A small robot hangs each wheel motor under its deck, and this part holds the motor there along with its encoder board. The datum is the motor's axis midway between two M2 screws at y = ±10 mm; x points to the wheel, z up. The deck's underside is at z = 5, with a 1.6 mm hole and a matching slot at (2.2, ±7.4), both 1.2 deep. The motor is 12 wide and 10 high over its flats, from x = -7.5 to 7.7, with a 5 mm boss and two terminals 6.5 apart behind. The board, 13 × 1.2 mm, stands from x = -10.7 to -9.5 with its foot at z = -6; its sensors begin 2.5 mm above the axis. A 9 mm magnet spins from x = -12 inward. Loads: 25 N up at the wheel (x = 28), 50 N down on the board, 10 N along x. Stay above z = -8.7. Lock nuts are 4 mm across flats; 20,000 a year.

The clamp must keep its squeeze for years, so it is moulded in glass-filled nylon, which creeps less than plain nylon. It is a channel with a 2.2 mm floor and two ears. The seat is 9.7 mm deep for a 10 mm motor, so the screws pull across a 0.3 mm gap and press the can to the deck. Heels 0.22 mm high at the ears' tips land first; further torque then still adds grip.

Ribs 11.92 mm apart at axis height grip the 12 mm can near both ends of the seat. Two 1.54 mm pegs set the clamp square. Pockets 4.1 mm across hold the nuts.

A low inner end carries a 1.3 mm groove for the board, with a lead-in. The board's foot stands on the groove's floor, so the plug's push bypasses the motor's terminals. This end stops at z = 1.5, under the sensors, and is open in the middle for boss, terminals and magnet. Every recess opens up or down, so the mould needs no slides.

The part in CadQuery (millimetres):

```python
"""Motor clamp."""

from math import cos, radians, tan
import cadquery as cq

CLAMP_PITCH, CLAMP_HOLE_D = (52, 20), 2.2  # clearance for M2
MOTOR_X = 33.7
MOTOR_FLATS = 10
MOTOR_L = 15.2
CAP_BOSS_L = 2
CLAMP_L, CLAMP_W, CLAMP_FLOOR, CLAMP_DRAFT, CLAMP_END_DRAFT, CLAMP_EDGE_R = 9.6, 15.6, 2.2, 2, 3, 0.6
SEAT_W, SEAT_R, SEAT_DRAFT, CLAMP_DRAW = 12.2, 0.8, 0.5, 0.3  # the screws pull across this gap, and so squeeze the motor
SEAT_RIB_W, SEAT_RIB_PITCH, SEAT_RIB_GAP = 1.6, 6.8, 11.92  # ribs at both ends of the seat grip the can's sides
EAR_W, EAR_H, EAR_ROOT_R, NUT_POCKET_AF, NUT_POCKET_H = 7.4, 5.8, 0.8, 4.1, 2.8
HEEL_L, HEEL_W, HEEL_H, HEEL_PITCH = 4, 1.2, 0.22, 25.4  # each ear's tip comes down on the plate first, so that its root never does
PEG_D, PEG_H, PEG_LEAD, PEG_X, PEG_PITCH = 1.54, 1.2, 0.3, 2.2, 14.8
GUIDE_TOP, GUIDE_LIP_T, GUIDE_LIP_W, GUIDE_PLAY = 1.5, 1.5, 1, 0.1  # a groove round the board's foot takes the plug's force
GUIDE_LEAD, GUIDE_LEAD_ANGLE = 0.8, 20
STOP_GAP_W, STOP_GAP_Z = 9.4, -3.2  # the wall between motor and board is open for boss and terminals
BOARD_W = 13
BOARD_T = 1.2
BOARD_BOTTOM = 6
BOARD_Z = -(MOTOR_L + CAP_BOSS_L)
NUT_SEAT_Z = MOTOR_FLATS / 2 - CLAMP_DRAW - EAR_H + NUT_POCKET_H
MOTOR_STOP_X = MOTOR_X - MOTOR_L - GUIDE_PLAY - CLAMP_PITCH[0] / 2
GROOVE_X = MOTOR_X + BOARD_Z - BOARD_T - CLAMP_PITCH[0] / 2
CLAMP_END_X = GROOVE_X - GUIDE_LIP_T


def slope(angle):
    return tan(radians(angle))


def clamp_step():
    """In side view, the room above the clamp's low inner end."""
    top, start = MOTOR_FLATS / 2 - CLAMP_DRAW, -CLAMP_L / 2
    points = [(start, top), (3 * CLAMP_END_X, top), (3 * CLAMP_END_X, GUIDE_TOP), (start - (top - GUIDE_TOP), GUIDE_TOP)]
    return cq.Workplane("XZ").polyline(points).close()


def channel(x, width, floor_z, corner_r):
    """A U across the clamp at x, drafted toward the plate."""
    mouth = width / 2 + (MOTOR_FLATS / 2 - floor_z) * slope(SEAT_DRAFT)
    points = [(-width / 2, floor_z), (width / 2, floor_z), (mouth, MOTOR_FLATS / 2), (-mouth, MOTOR_FLATS / 2)]
    outline = cq.Sketch().polygon(points + points[:1]).vertices("<Y").fillet(corner_r)
    return cq.Workplane("YZ", origin=(x, 0, 0)).placeSketch(outline)


def pocket(x, length, width, bottom, mouth, lean):
    """A rectangular pocket from x on, sized at its bottom and wider at its mouth."""
    spread = 2 * (mouth - bottom) * slope(lean)
    return (
        cq.Workplane("XY", origin=(x + length / 2, 0, mouth))
        .rect(length + spread, width + spread)
        .extrude(bottom - mouth, taper=lean)
    )


floor_z = -MOTOR_FLATS / 2
top = MOTOR_FLATS / 2 - CLAMP_DRAW
top_plane = cq.Plane(origin=(0, 0, top), xDir=(1, 0, 0), normal=(0, 0, 1))

# body; its open ends, where the mould shuts off, lean more than its sides
body_l, body_h = CLAMP_L / 2 - CLAMP_END_X, top - floor_z + CLAMP_FLOOR
body_x = CLAMP_END_X + body_l / 2
ends = cq.Workplane(top_plane).center(body_x, 0).rect(body_l, 2 * CLAMP_W).extrude(-body_h, taper=CLAMP_END_DRAFT)
clamp = (
    cq.Workplane(top_plane)
    .center(body_x, 0)
    .rect(body_l, CLAMP_W)
    .extrude(-body_h, taper=CLAMP_DRAFT)
    .intersect(ends)
    .faces("<Z")
    .edges("|X")
    .fillet(CLAMP_EDGE_R)
)
ears = cq.Workplane(top_plane).slot2D(CLAMP_PITCH[1] + EAR_W, EAR_W, 90).extrude(-EAR_H, taper=CLAMP_DRAFT)
ear_roots = cq.selectors.BoxSelector((-EAR_W / 2, -CLAMP_W / 2, floor_z), (EAR_W / 2, CLAMP_W / 2, top - 1))
clamp = clamp.union(ears).edges(ear_roots).fillet(EAR_ROOT_R)
clamp = clamp.cut(clamp_step().extrude(CLAMP_W, both=True))

# seat for the motor, which ends at a stop wall
clamp = (
    clamp.cut(pocket(MOTOR_STOP_X, 2 * CLAMP_L, SEAT_W, floor_z, MOTOR_FLATS / 2, SEAT_DRAFT))
    .edges("|X")
    .filter(lambda e: abs(e.Center().z - floor_z) < 1e-6)
    .fillet(SEAT_R)
)

# ribs that grip the can's sides
ribs = (
    cq.Workplane("XY", origin=(0, 0, floor_z))
    .rarray(SEAT_RIB_PITCH, SEAT_RIB_GAP + SEAT_R + floor_z * 2 * slope(SEAT_DRAFT), 2, 2)
    .rect(SEAT_RIB_W, SEAT_R)
    .extrude(top - floor_z, taper=SEAT_DRAFT)
)
clamp = clamp.union(ribs)

# groove for the encoder board, with a lead-in; the board stands on its floor, and the motor's boss holds it against the lips
for start, lean in ((-BOARD_BOTTOM, SEAT_DRAFT), (GUIDE_TOP - GUIDE_LEAD, GUIDE_LEAD_ANGLE)):
    clamp = clamp.cut(pocket(GROOVE_X, BOARD_T + GUIDE_PLAY, BOARD_W + 2 * GUIDE_PLAY, start, GUIDE_TOP, lean))
clamp = clamp.cut(channel(GROOVE_X + BOARD_T / 2, STOP_GAP_W, STOP_GAP_Z, SEAT_R).extrude(2 * CAP_BOSS_L))
clamp = clamp.cut(
    channel(GROOVE_X + BOARD_T / 2, BOARD_W - 2 * GUIDE_LIP_W, GUIDE_LIP_W - BOARD_BOTTOM, SEAT_R).extrude(-2 * GUIDE_LIP_T)
)

# heels, and pegs into the plate
heels = (
    cq.Workplane(top_plane)
    .pushPoints([(0, HEEL_PITCH / 2), (0, -HEEL_PITCH / 2)])
    .slot2D(HEEL_L, HEEL_W)
    .extrude(HEEL_H)
)
pegs = (
    cq.Workplane(top_plane)
    .pushPoints([(PEG_X, PEG_PITCH / 2), (PEG_X, -PEG_PITCH / 2)])
    .circle(PEG_D / 2)
    .extrude(PEG_H)
    .faces(">Z")
    .edges()
    .chamfer(PEG_LEAD)
)
clamp = clamp.union(heels).union(pegs)

# nut pockets and screw holes
screws = [(0, CLAMP_PITCH[1] / 2), (0, -CLAMP_PITCH[1] / 2)]
pocket_h = NUT_POCKET_H + EAR_ROOT_R
pocket_af = NUT_POCKET_AF + 2 * pocket_h * slope(CLAMP_DRAFT)  # at the open end
nut_pockets = (
    cq.Workplane("XY", origin=(0, 0, NUT_SEAT_Z - pocket_h))
    .pushPoints(screws)
    .polygon(6, pocket_af / cos(radians(30)))
    .extrude(pocket_h, taper=CLAMP_DRAFT)
)
screw_holes = cq.Workplane("XY").pushPoints(screws).circle(CLAMP_HOLE_D / 2).extrude(MOTOR_FLATS, both=True)
clamp = clamp.cut(nut_pockets).cut(screw_holes)

result = clamp
```
